A lathe tool holder grips a round shank by pressing on the flat along its side. This piece does the pressing; two work side by side in each holder, so 4,000 are needed a year.

Depths are from the holder's outer wall:
- M14 × 2 thread through the wall, from 0 to 33, where the 40 mm bore begins.
- The shank's flat lies at 34 to 38. The shank slides in lengthwise, so the bore must first be clear.
- Tightened with a 17 mm spanner at 60 N m; at least 30 kN on the flat, against 14 kN from the cut.
- Nothing may stand more than 32 outside the wall when the bore is clear.
- Tightened at every tool change, among coolant and chips; it must still come out after long use.

The 17 mm spanner sets the stock: hexagon bar of that size, so the head needs no milling. The shank is turned and threaded, then the bolt is hardened to 42 HRC and blackened.

The shank is 45 long. On the deepest flat, at 38, the head still stands 7 off the wall, so the neck stays outside and full thread fills the wall. With the tip drawn back to 33, the head ends 19.5 outside, well within 32.

At 60 N m and friction 0.15 the bolt presses with about 32 kN. Its flat tip is 9.2 across inside the chamfer, so it carries 32,000 / 66.5 = 480 MPa, which calls for hardened steel. The tip's body is 10 across where the holder's thread is 11.8 inside, so it can spread by 1.8 and still unscrew. A neck 4 long under the head gives the threading tool room to run out. It is 11 across, because the bolt's own thread is 14 - 1.227 × 2 = 11.55 at its root: into a neck of 11.8, the width inside the holder's thread, the tool would cut about 0.13 deep. Full thread begins 5.5 under the head, still outside the wall, and 60 N m shears the neck at 230 MPa, which the hardened steel carries easily.

The part in CadQuery (millimetres):

```python
"""Clamp bolt. Origin under the head, the shank along -z."""

from math import cos, radians, tan
import cadquery as cq

BREAK = 0.4
BOLT_D = 14
BOLT_AF = 17
HEAD_H = 7.5
CROWN = 1.2
NECK_D = 11  # clear of the thread's root at 11.55
NECK_L = 4
BOLT_L, TIP_D, TIP_L = 45, 10, 3  # with a plain flat tip
BOLT_CORNER = BOLT_AF / 2 / cos(radians(30))
CROWN_R = (BOLT_CORNER**2 + CROWN**2) / (2 * CROWN)
BOLT_SIDE = [(TIP_D / 2 - BREAK, -BOLT_L), (TIP_D / 2, BREAK - BOLT_L), (TIP_D / 2, TIP_L - BOLT_L),
             (BOLT_D / 2, TIP_L + (BOLT_D - TIP_D) / 2 - BOLT_L), (BOLT_D / 2, -NECK_L - (BOLT_D - NECK_D) / 2),
             (NECK_D / 2, -NECK_L), (NECK_D / 2, 0), (BOLT_AF / 2, 0), (BOLT_CORNER, (BOLT_CORNER - BOLT_AF / 2) * tan(radians(30)))]

bolt = (
    cq.Workplane("XZ")
    .polyline([(0, -BOLT_L), *BOLT_SIDE, (BOLT_CORNER, HEAD_H - CROWN)])
    .radiusArc((0, HEAD_H), -CROWN_R)
    .close()
    .revolve(360, (0, 0), (0, 1))
    .edges("%CIRCLE")
    .filter(lambda e: abs(e.Center().z) < 1e-4 and abs(e.radius() - NECK_D / 2) < 1e-4)
    .fillet(BREAK)
)
hexagon = cq.Workplane("XY").polygon(6, 2 * BOLT_CORNER).extrude(BOLT_L, both=True)

result = bolt.intersect(hexagon)
```
